- Covers the shoulder motor of a welding robot against spatter and knocks.
- Datum: the motor's axis, and the flat face of the iron shoulder from which the motor stands out.
- The motor is 130 mm square with trimmed corners as far as 53 mm beyond the face. From there to 80 mm it is 72 mm square, with a socket that reaches 52 mm to the rear. A power socket reaches 81 mm to the rear of the axis, just outside the face.
- The shoulder's outline at that face: a circle of 193 mm about the axis, with a lobe that runs down to 136 mm below it.
- M5 threads in the face, on a 179 mm circle, at 72°, 180° and 250° from the rear toward the top.
- It is taken off to reach the motor's plugs. No screw head may stand out.
- Quantity: 300 a year, without permanent moulds.

A deep, closed shell with a lobed outline suits sand casting at 300 a year; a pressed one would need dies. A356 aluminium with a 4.5 mm wall shrugs off spatter and is light to lift off.

The rim follows the shoulder's outline, drawn in by about 0.3 mm. Sand castings of this size vary by 1 mm or more, so it may still overhang in places, and is then dressed flush before painting. The sides lean inward by 2 mm over 60 mm, which lets the pattern out of the sand. From there a bevel of about 39° runs to the flat end, 90 mm from the face. Inside, that leaves 5.5 mm behind the motor.

The screws lie close to the wall, so each gets a boss inside and a cast groove outside that is open to the side. The heads sit 16 mm above the joint, within the outline, and a straight key reaches them. Only the rim, the screw holes and the head seats are machined.

CAD program (CadQuery, mm):

```python
"""Motor cap, drawn where it sits on the robot: +x is to the rear and z is up.

The motor's axis runs along y at x = -165, z = 468. The shoulder's face is y = -100, and the cap stands out from it toward -y.
"""

import math
import cadquery as cq

STOCK, DRAFT, PRINT = 2.5, 1.2, 25  # machining stock, draft in degrees, length of a core's print
CLEAR = {3: 3.4, 4: 4.5, 5: 5.5, 6: 6.6, 8: 9, 10: 11, 12: 13.5}
J2_AHEAD = 165
J2_HEIGHT = 468


def polar(radius, angle):
    return radius * math.cos(math.radians(angle)), radius * math.sin(math.radians(angle))


def disc(u, v, radius):
    """An outline's round end, by its centre; the other entries are corners (u, v, radius)."""
    return u, v, radius, "centre"


def arcs_of(points, inset=0):
    """The arcs (start, middle, end) of a counter-clockwise outline; straight lines join them."""
    lines = []
    for a, b in zip(points, points[1:] + points[:1]):
        ra, rb = (p[2] if len(p) > 3 else 0 for p in (a, b))
        heading = math.atan2(b[1] - a[1], b[0] - a[0]) - math.asin((rb - ra) / math.dist(a[:2], b[:2]))
        lines.append(heading)
    arcs = []
    for k, p in enumerate(points):
        before, after = lines[k - 1], lines[k]
        turn = (after - before) % math.tau if len(p) > 3 and p[2] > 0 else (after - before + math.pi) % math.tau - math.pi
        radius, centre = math.copysign(p[2], turn), cq.Vector(p[0], p[1])
        outward = [cq.Vector(math.sin(before + turn * t), -math.cos(before + turn * t)) for t in (0, 0.5, 1)]
        if len(p) == 3:
            if radius - inset < 2 and turn > 0 and inset > 0:
                radius = inset + 2
            centre = centre - outward[1] * (radius / math.cos(turn / 2))
        arcs.append([(centre + n * (radius - inset)).toTuple()[:2] for n in outward])
    return arcs


def outline(plane, points, inset=0):
    """An outline with rounded corners on a workplane, drawn in by inset."""
    arcs = arcs_of(points, inset)
    sketch = plane.moveTo(*arcs[0][0])
    for arc, following in zip(arcs, arcs[1:] + arcs[:1]):
        sketch = sketch.threePointArc(arc[1], arc[2]).lineTo(*following[0])
    return sketch.close()


SHOULDER_R = 103
SHOULDER_LEFT = -100
SHOULDER = [disc(-J2_AHEAD, J2_HEIGHT, SHOULDER_R), (-178, 364, 30), (-122, 326, 18), (-90, 326, 18), (SHOULDER_R - J2_AHEAD, 358, 22)]
CAP_ANGLES = (72, 180, 250)
SCREW_SIZE, SCREW_GRIP, SCREW_PCD = 5, 16, 179  # grip is what the screw clamps
CAP_SCREWS = [polar(SCREW_PCD / 2, a) for a in CAP_ANGLES]
CAP_BEVEL, CAP_END, CAP_WALL, CAP_INSET = -157, -190, 4.5, 6.5


def joint(z):
    """A workplane on the motor's axis, z out from the shoulder's face."""
    return cq.Workplane("XZ", origin=(-J2_AHEAD, SHOULDER_LEFT - z, J2_HEIGHT))


def cap_shell(wall):
    """The outside of the motor cap, or with wall the room in it."""
    rim, inset = SHOULDER_LEFT + STOCK + PRINT * bool(wall), CAP_INSET + wall
    bevel = CAP_BEVEL + wall * 0.4
    sections = [(rim, inset), (bevel, inset + 2), (CAP_END + wall, inset + 29 - wall * 0.6)]
    wires = [outline(cq.Workplane("XZ", origin=(0, y, 0)), SHOULDER, i).val() for y, i in sections]
    shell = cq.Workplane(obj=cq.Solid.makeLoft(wires, True))
    return shell.edges().filter(lambda e: abs(e.Center().y - bevel) < 0.01).fillet(8 - wall)


def screw_groove(angle, radius):
    """A cast groove over a screw's head, open toward its angle."""
    plane = joint(SCREW_GRIP + 2).transformed(rotate=(0, 0, angle))
    ends = [disc(SCREW_PCD / 2, 0, radius), disc(SCREW_PCD / 2 + 30, 0, radius + 8)]
    return outline(plane, ends).extrude(108, taper=-DRAFT)


def screw_bosses(d, height):
    draft = math.degrees(math.atan(height / 44 / (height + STOCK)))
    return joint(-STOCK).pushPoints(CAP_SCREWS).circle(d / 2).extrude(height + STOCK, taper=-draft)


cap_form = cap_shell(0)
for angle in CAP_ANGLES:
    cap_form = cap_form.cut(screw_groove(angle, 5.8))

cap_core = cap_shell(CAP_WALL).cut(screw_bosses(21, 90))

machined = cq.Workplane("XY").box(300, 100, 300, centered=False).translate((-300, SHOULDER_LEFT, 300))
clearance = joint(-0.5).pushPoints(CAP_SCREWS).circle(CLEAR[SCREW_SIZE] / 2).extrude(SCREW_GRIP + 1)
counterbores = joint(SCREW_GRIP).pushPoints(CAP_SCREWS).circle(10 / 2).extrude(40)

result = cap_form.cut(cap_core).cut(machined).cut(clearance).cut(counterbores)
```
